- Job: a cross plate in a pallet robot's welded chassis, joining a long inner wall to an outer rail. Eight stand along the robot, and one shape should serve everywhere.
- Datum: the robot's centreline and the floor.
- Inner wall: face at 200 mm, with a slot 41 x 6.5 mm centred 200 up. Outer rail: face at 374. Top frame: underside at 302.
- At the front, two hanger plates 10 mm thick cross at 261 and 359. Their ears are 20 mm high, from 142 up, and each pushes upwards with up to 2.2 kN.
- Also at the front, a moving arm 20 mm thick, centred at 290, rises to 194. Above it a fixed bar, 32 wide and 12 thick, crosses with its top at 206.5.
- At the rear, a wheel's mounting plate may bear on the lower edge, at 142, with 2 kN.
- A signal loom passes about 228 out and 260 up.
- Some ribs carry a circuit board on M3 spacers, at 269 and 359 out, 227 and 287 up.
- 1,600 a year.

One drawing for all eight places keeps cutting and welding simple, so every rib has every notch, used or not. It is laser-cut from 6 mm S355, and the four board holes are tapped M3.

The plate fills the space from 200 to 374 mm out and from 142 to 302 mm up. A tab 40 mm high finds the inner wall. A slot 33 mm wide, open at the bottom, passes the moving arm with 6.5 mm each side, and its closed end at 206.5 mm seats the fixed bar. Two notches of 10.5 mm, cut 20 mm up from the lower edge, seat the hangers' ears, so the upward load bears on plate as well as on weld.

The loom window, 40 x 38 mm with 10 mm corners, is the weakest place. The two hanger loads bend it most at its inner end, 208 mm out, with 2,200 x (53 + 151) = 449,000 N mm. The 108 mm of plate below the window takes that alone at 38 MPa.

The part in build123d (millimetres):

```python
"""Rib, drawn lying flat: x runs out from the robot's centreline, y up from the floor, and z through the plate from its middle."""

from build123d import *

SIDES = (-1, 1)  # inner, outer
CORNERS = ((-1, -1), (-1, 1), (1, -1), (1, 1))  # inner lower, inner upper, outer lower, outer upper
BODY_Y = 448
WALL = 3
GROOVE = 65
DECK_Z = 320
DECK_T = 10
PLATE = 6
FRAME_T = 8
FRAME_Z = DECK_Z - DECK_T - FRAME_T
FRAME_Y = BODY_Y - GROOVE - WALL
WEB_Y = 194
TAB = 40
TAB_PLAY = 0.5
RIB_TAB_Z = 200
LOOM_Z = 250
SIGNAL_Y = 228
NODE_Y = 314
NODE_Z = 257
NODE_BOARD = (100, 70)
ARM_Y = 290
ARM_TOP = 170
PIVOT_Y = 310
HANGER_GAP = 88
HANGER_T = 10
HANGER_OFF = (HANGER_GAP + HANGER_T) / 2
HANGER_TAB = 20
BUFFER_H = 20
STOP_BAR = (292, 32, 12)
STOP_BAR_Z = ARM_TOP + BUFFER_H + 4.5
CASTER_H = 130
PAD_T = 12
RIB_Z = CASTER_H + PAD_T
CUT = Mode.SUBTRACT


def disc(d, z0, z1, spots=((0, 0),), mode=Mode.ADD, plane=Plane.XY):
    with Locations(*[plane.location * Pos(x, y, (z0 + z1) / 2) for x, y in spots]):
        Cylinder(d / 2, abs(z1 - z0), mode=mode)


def holes(d, spots=((0, 0),), plane=Plane.XY):
    disc(d, -2000, 2000, spots, CUT, plane)


def patch(x0, x1, y0, y1, r=0, mode=Mode.ADD):
    with Locations(((x0 + x1) / 2, (y0 + y1) / 2)):
        if r:
            RectangleRounded(abs(x1 - x0), abs(y1 - y0), r, mode=mode)
        else:
            Rectangle(abs(x1 - x0), abs(y1 - y0), mode=mode)


def inset_corners(size, inset):
    return [(sx * (size[0] / 2 - inset), sy * (size[1] / 2 - inset)) for sx, sy in CORNERS]


NODE_HOLES = inset_corners(NODE_BOARD, 5)


def loom_window(y, width):
    patch(y - width / 2, y + width / 2, LOOM_Z, LOOM_Z + 38, 10, CUT)


with BuildPart() as p:
    with BuildSketch():
        patch(WEB_Y + PLATE, FRAME_Y - PLATE, RIB_Z, FRAME_Z)
        patch(WEB_Y + 1, WEB_Y + PLATE, RIB_TAB_Z - TAB / 2, RIB_TAB_Z + TAB / 2)
        patch(ARM_Y - STOP_BAR[1] / 2 - TAB_PLAY, ARM_Y + STOP_BAR[1] / 2 + TAB_PLAY, 0, STOP_BAR_Z + STOP_BAR[2], mode=CUT)
        with Locations(*[(PIVOT_Y + s * HANGER_OFF, RIB_Z) for s in SIDES]):
            Rectangle(HANGER_T + TAB_PLAY, 2 * HANGER_TAB, mode=CUT)
        loom_window(SIGNAL_Y, 40)
    extrude(amount=PLATE / 2, both=True)
    holes(3, [(NODE_Y + u, NODE_Z + v) for u, v in NODE_HOLES])

result = p.part
```
